Between the hinge socket of a drone's landing leg and the fitting that holds its skid, we need a straight member that survives hard landings.

Distances from the floor of the hinge socket:
- Socket seat: 28.2 mm in diameter, 0 to 40 mm.
- Skid fitting's seat: the same diameter, 369 to 409 mm.
- A 5 mm shoulder screw crosses the socket at 7.5 mm, and an M4 screw crosses the skid fitting at 391 mm. The two are parallel; together they keep the skid pointing fore and aft.
- Worst landing: 125 N m of bending at the socket's mouth, with 44 N m of twist.
- The leg is lifted by a small servo, so mass counts.
- 600 a year, outdoors.

Bending decides the material. Tube of 28 x 0.8 mm fits the 28.2 mm seats and has a section modulus of 452 mm³, so 125 N m makes about 275 MPa. That is above the yield of 6061-T6, at about 240, but well below that of 7075-T6, at about 500. Changing the alloy adds about 4% to the mass, much less than a thicker wall would.

The tube is sawn to 409 mm and chamfered 0.4 mm at both ends. Two cross holes go through both walls: 5.1 mm for the shoulder screw and 4.1 mm for the M4. They are drilled in one jig, because any angle between them would turn the skid.

The holes are the weak spot. If the fittings' grip gave no help, 44 N m would put about 1,620 N on each wall: about 405 MPa at the larger hole and 505 at the smaller. The grip should take part of it, which a drop test must show.

CAD program (CadQuery, mm):

```python
"""Leg tube. 6 g on a skid's end bend it by 275 MPa, and twist it by 44 N m: 405 MPa in the shoulder screw's holes and 505 in the M4's if the fittings' grip gave no help."""

import cadquery as cq

TUBE_D = 28
TUBE_WALL = 0.8
TUBE_CHAMFER = 0.4
LEG_L = 465
LEG_SOCKET_FLOOR = 44
LEG_LOCK_X = 51.5
LEG_LOCK_HOLE = 5.1
TEE_FLOOR = 12
TEE_BOLT_X = -30
LEG_TUBE_L = LEG_L - TEE_FLOOR - LEG_SOCKET_FLOOR


def make_tube(d, wall, length, lead_in=0.0):
    tube = cq.Workplane("XY").circle(d / 2).extrude(length)
    if lead_in:
        tube = tube.faces("<Z or >Z").edges().chamfer(lead_in)
    return tube.cut(cq.Workplane("XY").circle(d / 2 - wall).extrude(length))


def cross_hole(z, d):
    return cq.Workplane("YZ").center(0, z).circle(d / 2).extrude(TUBE_D, both=True)


result = (
    make_tube(TUBE_D, TUBE_WALL, LEG_TUBE_L, TUBE_CHAMFER)
    .cut(cross_hole(LEG_LOCK_X - LEG_SOCKET_FLOOR, LEG_LOCK_HOLE))
    .cut(cross_hole(LEG_L + TEE_BOLT_X - LEG_SOCKET_FLOOR, 4.1))
)
```
